A glue robot's air controls sit in a box beside its left column, 300 a year. The box hangs 13 mm off the column on four M4 screws, 64 mm apart fore and aft and 90 mm in height, and may reach 100 mm outward. From the lower rear screw, an air tube leaves toward the beam 9 mm forward and 173 mm up, through a 14 mm grommet; two leads enter from below through another. The front shows a 45 mm square timer 64 mm deep, a rocker switch of 27.5 x 21.5 mm, a 40 mm gauge and a regulator with a 28 mm neck. A valve 52 mm deep and an ejector each hang inside on two M3 screws 24 mm apart. The ejector's 7 mm needle screw comes out through the rear wall, midway between its two screws. An air filter with M3 ears 34 mm apart hangs outside at the rear. Fitters need one whole side open. A 1.9 mm lid then closes it, seated on the edges of front and rear, with two M3 screws above and two below: 11 mm in from the lid's outer face and 60 mm apart, the rear ones 16 mm forward of the lower rear column screw.

I fold the box from one sheet of 1.9 mm DC01, laser cut, with the wall toward the column as its back. Front, rear, top and bottom bend up from it, and the outward side stays open for fitting. Top and bottom are bent first; front and rear then close over them, with 0.2 mm between, so no seam needs welding. Notches at the corners free the bends.

Outside it is 86 x 114 x 240 mm. The timer's 64 mm count from the front face, so 48 mm remain behind it for its leads, and the valve can hang opposite the rocker.

The instruments stand in one column on the front, each cut-out 0.5 mm over its unit, which leaves room for powder coat. The filter's two outlets pass through one slot in the rear wall, between holes for pressed-in nuts.

The model, in build123d:

```python
"""Box. Front, rear, top and bottom fold up from the wall that faces the column.

It is drawn where it hangs on the machine: x runs right from the machine's middle, y to the rear, z up from the bench.
The lower rear column screw lies at y 199, z 275.
"""

from build123d import *

CLEAR = {3: 3.4, 4: 4.5, 5: 5.5, 6: 6.6, 8: 9.0}
CLINCH_D = 4.2  # holes for M3 clinch nuts and standoffs
BOX_T = 1.9
BASE_X = 341
PANEL_PLAY = 0.5
ROCKER_BODY = (27.5, 21.5)
COLUMN_W = 30
COLUMN_Y = 167
PORT_PITCH = 32
BEAM_X = BASE_X + COLUMN_W
BOX_W = 86
BOX_Y = (98, 212)
BOX_Z = (253, 493)
SPACER_L = 13
BOX_RIGHT = -BEAM_X - SPACER_L
BOX_X = BOX_RIGHT - BOX_W / 2
BOX_SCREWS = [(COLUMN_Y + s * PORT_PITCH, z) for s in (-1, 1) for z in (275, 365)]
TIMER_Z, BOX_ROCKER_Z, GAUGE_Z, REGULATOR_Z = 457, 399, 347, 293
TIMER_BODY, GAUGE_D, REGULATOR_D = (44.8, 44.8), 40, 28
LID_SCREW_X = BOX_RIGHT - BOX_W + 11
LID_SCREW_Y = (123, 183)
VALVE_AT, EJECTOR_AT, FILTER_AT, AIR_HOLES = (-440, 392), (-440, 312), (-411, 305), 12
FILTER_EARS = 17
FILTER_BRANCH = 11
AIR_WAY, LEAD_WAY, GROMMET_D = (190, 448), (-408, 162), 14


def pair(x, y, about=(0, 0)):
    return [(about[0] + s * x, about[1] + s * y) for s in (-1, 1)]


def on(side, level, points):
    """Places on the face that looks toward side ("+x" ... "-z") at that level; points give the other two coordinates."""
    k = "xyz".index(side[1])
    normal = [(i == k) * (1 if side[0] == "+" else -1) for i in range(3)]
    return [Plane((*p[:k], level, *p[k:]), (0, 1, 0) if k == 0 else (1, 0, 0), normal).location for p in points]


def block(x, y, z, mode=Mode.ADD):
    """A box between pairs of limits; a single number is a width about zero."""
    spans = [sorted(v) if isinstance(v, tuple) else (-v / 2, v / 2) for v in (x, y, z)]
    with Locations(tuple(low for low, _ in spans)):
        Box(*(high - low for low, high in spans), align=Align.MIN, mode=mode)


def rod(d, z0, z1, places=((0, 0),), mode=Mode.ADD):
    with Locations(*places), Locations((0, 0, (z0 + z1) / 2)):
        Cylinder(d / 2, abs(z1 - z0), mode=mode)


def drill(places, d, depth):
    rod(d, -depth, 0, places, Mode.SUBTRACT)


def slab(size, radius, z0, z1, places=((0, 0),), mode=Mode.ADD):
    """A plate or window with round corners."""
    with BuildSketch(Plane.XY.offset(z0), mode=Mode.PRIVATE) as outline:
        RectangleRounded(*size, radius)
    solid = extrude(outline.sketch, z1 - z0, mode=Mode.PRIVATE)
    with Locations(*places):
        add(solid, mode=mode)


def slot(length, width, depth, places, angle=0):
    with BuildSketch(mode=Mode.PRIVATE) as outline:
        SlotCenterToCenter(length, width, rotation=angle)
    solid = extrude(outline.sketch, -depth, mode=Mode.PRIVATE)
    with Locations(*places):
        add(solid, mode=Mode.SUBTRACT)


def drawn(face, axis, start, end, mode=Mode.ADD):
    """A section, given in the other two coordinates, extruded along an axis."""
    plane = {"x": Plane.YZ.offset(start), "y": Plane.XZ.offset(-start), "z": Plane.XY.offset(start)}[axis]
    extrude(plane * face, end - start, dir=tuple(float(axis == a) for a in "xyz"), mode=mode)


def folded(outside, t):
    """The section of a sheet whose outside turns left through these points."""
    points = [Vector(*p) for p in outside]
    left = [Vector(0, 0, 1).cross(b - a).normalized() for a, b in zip(points, points[1:])]
    inside = [p + (a + b) * (t / (1 + a.dot(b))) for p, a, b in zip(points, [left[0], *left], [*left, left[-1]])]
    with BuildSketch(mode=Mode.PRIVATE) as face:
        Polygon(*points, *reversed(inside), align=None)
        for bends, radius in ((points[1:-1], 2 * t), (inside[1:-1], t)):
            fillet([v for v in face.vertices() if any((Vector(v) - p).length < 1e-3 for p in bends)], radius)
    return face.sketch


def cut_out(size, places, t):
    slab([v + PANEL_PLAY for v in size], 0.5, -t, 0, places, Mode.SUBTRACT)


def air_screws():
    return [p for at in (VALVE_AT, EJECTOR_AT) for p in pair(0, AIR_HOLES, at)]


def lid_screws(inset):
    points = [(LID_SCREW_X, y) for y in LID_SCREW_Y]
    return on("-z", BOX_Z[0] + inset, points) + on("+z", BOX_Z[1] - inset, points)


(front, rear), (low, top), left = BOX_Y, BOX_Z, BOX_RIGHT - BOX_W
relief, seam, rim = 3 * BOX_T, BOX_T + 0.2, left + BOX_T
with BuildPart() as box:
    drawn(folded([(rim, front), (BOX_RIGHT, front), (BOX_RIGHT, rear), (rim, rear)], BOX_T), "z", low + relief, top - relief)
    drawn(folded([(left, low), (BOX_RIGHT, low), (BOX_RIGHT, top), (left, top)], BOX_T), "y", front + relief, rear - relief)
    for y in (front, rear - BOX_T):
        block((rim, BOX_RIGHT - relief), (y, y + BOX_T), BOX_Z)
    for z in (low, top - BOX_T):
        block((left, BOX_RIGHT - relief), (front + seam, rear - seam), (z, z + BOX_T))
    cut_out(TIMER_BODY, on("-y", front, [(BOX_X, TIMER_Z)]), BOX_T)  # IEC 61554, 45 x 45
    cut_out(ROCKER_BODY, on("-y", front, [(BOX_X, BOX_ROCKER_Z)]), BOX_T)
    drill(on("-y", front, [(BOX_X, GAUGE_Z)]), GAUGE_D + PANEL_PLAY, BOX_T)
    drill(on("-y", front, [(BOX_X, REGULATOR_Z)]), REGULATOR_D + PANEL_PLAY, BOX_T)
    drill(on("+x", BOX_RIGHT, BOX_SCREWS), CLEAR[4], BOX_T)
    drill(on("+x", BOX_RIGHT, [AIR_WAY]) + on("-z", low, [LEAD_WAY]), GROMMET_D, BOX_T)
    slot(FILTER_BRANCH, GROMMET_D, BOX_T, on("+y", rear, [(FILTER_AT[0], FILTER_AT[1] + FILTER_BRANCH / 2)]), 90)  # the filter's two outlets
    drill(on("+y", rear, pair(FILTER_EARS, 0, FILTER_AT)), CLINCH_D, BOX_T)
    drill(on("+y", rear, [EJECTOR_AT]), 8, BOX_T)
    drill(on("+y", rear, air_screws()) + lid_screws(0), CLEAR[3], BOX_T)

result = box.part
```
